Design the inner brace of a robot pedestal's leg.

- Two braces stand on each leg, each pointing to a neighbouring leg. They stiffen its corners with the floor plate and the top plate.
- Datum: the leg's outer face, where it meets the floor plate. The leg is a 171.45 mm steel tube.
- The floor plate ends 142 mm from that face. The top plate's underside is 561.9 mm up and runs on well past the brace.
- An emergency stop pushes the leg's top sideways with 7 kN. The leg is held at both ends, so each end sees about 2 kNm.
- Floor plate and top plate are steel; 12,000 a year.

A leg held at both ends bends most at its ends and not at all near mid-height. The brace follows that: 135 mm wide at the floor, 95 mm from 200 to 412 mm up, and 125 mm under the top plate. At the floor it stops 7 mm short of the plate's edge, which leaves a ledge for the weld.

It runs the full 561.9 mm, so one piece serves both corners and gives the tube a long seam. I cut it from 12.7 mm S235 plate by laser, with no bends. Even if it took the whole 2 kNm alone at the narrower top end, the stress would be 2,000,000 / (12.7 × 125² / 6) = 60 MPa. At 135 / 12.7, or about 11 times its thickness, the free edge is also too stocky to buckle first.

The model, in build123d:

```python
"""Fin: the brace, drawn lying flat. From the datum, x runs out from the leg and y runs up it; z is the plate's thickness."""

from build123d import *

PEDESTAL_HIGH = 600
PLATE = 12.7
SLAB = 25.4
LEG_LONG = PEDESTAL_HIGH - SLAB - PLATE
FIN = [(0, 0), (135, 0), (95, 200), (95, LEG_LONG - 150), (125, LEG_LONG), (0, LEG_LONG)]


def polygon(profile):
    with BuildSketch() as shape:
        Polygon(*[p[:2] for p in profile], align=None)
        for p in profile:
            if len(p) > 2:
                fillet(shape.vertices().sort_by_distance((*p[:2], 0))[0], p[2])
    return shape.sketch


with BuildPart() as part:
    extrude(polygon(FIN), PLATE)

result = part.part
```
